Electric leads climb the flat side of a robot's column and need a cover over the upper metre. From its lower end, three hexagon spacers, 35 mm tall with M4 threads, stand on the column at 85, 500 and 915 mm. Three leads of 4 to 10 mm run the whole length, 26 mm off the column and 19 to 39 mm in front of the spacers' line. Four more, 7 and 8 mm thick, turn out to the front at the foot, 10 to 18 mm off the column and 11 to 47 mm above the lower end; a 4 mm earth lead turns out with them, close to the column and 41 mm up. Below, a cover of 60 mm width ends 36.5 mm off the column, its middle 19 mm in front of the spacers; the line should carry on. Dust and the odd knock are the only loads. The line needs 60 a year.

To carry on the line below, the cover is a U, 60 mm wide, 36.5 mm deep and 1,000 mm long, open toward the column. In 1.5 mm sheet its floor lies on the 35 mm spacers just as its legs reach the column's face, so the leads are closed in on all sides without a back.

The spacers stand close to one leg. That leaves about 43 mm of clear width in front of them for the leads.

Where the leads turn out, the front leg has a notch at its foot, 56 mm long and 22 mm deep from the column's side. It leaves about 9 mm above the highest lead and 4 mm outside the row. Because it is open at the end and toward the column, the cover goes on after the leads are laid, and nothing has to be threaded through.

DC01 bends cleanly to a 2 mm inner radius. The blank is laser cut with three 4.5 mm holes, bent twice and powder coated, which needs no tooling of its own.

The part in OpenSCAD (millimetres):

```openscad
// Upper trunking, drawn lying on its outer face, z = 0: the column's face is z = 36.5, the lower end is y = 0 with up toward -y, and the front leg is at -x.

$fn = 96;
eps = 0.01;

CLEAR_4 = 4.5;
TRUNK_W = 60;
TRUNK_D = 36.5;
TRUNK_T = 1.5;
TRUNK_Y = -5;
TRUNK_UPPER = 1000;
TRUNK_NOTCH = [56, 22];
TRUNK_SCREW_Y = 14;
TRUNK_END = 85;
function trunk_screws(length) = [TRUNK_END, length / 2, length - TRUNK_END];
COVER_R = 2;

// A rectangle standing on y = 0 with its two lower corners rounded.
module round_bottom(w, h, r) {
    hull() {
        for (x = [r - w / 2, w / 2 - r])
            translate([x, r]) circle(r);
        translate([-w / 2, r]) square([w, h - r]);
    }
}

// The section of a bent sheet, with inner bend radius r.
module bent_section(w, h, t, r) {
    difference() {
        round_bottom(w, h, r + t);
        translate([0, t]) round_bottom(w - 2 * t, h - t + eps, r);
    }
}

// A bent U: its floor on z = 0, its legs up, from y = 0 to -length.
module channel(w, h, t, r, length) {
    rotate([90, 0, 0])
        linear_extrude(length)
            bent_section(w, h, t, r);
}

module trunking(length) {
    difference() {
        channel(TRUNK_W, TRUNK_D, TRUNK_T, COVER_R, length);
        for (z = trunk_screws(length))
            translate([TRUNK_SCREW_Y - TRUNK_Y, -z, -eps])
                cylinder(d = CLEAR_4, h = TRUNK_T + 2 * eps);
    }
}

difference() {
    trunking(TRUNK_UPPER);
    // notch in the front leg at the lower end
    translate([-TRUNK_W / 2 - 5, -TRUNK_NOTCH[0], TRUNK_D - TRUNK_NOTCH[1]])
        cube([10, TRUNK_NOTCH[0] + eps, TRUNK_NOTCH[1] + eps]);
}
```
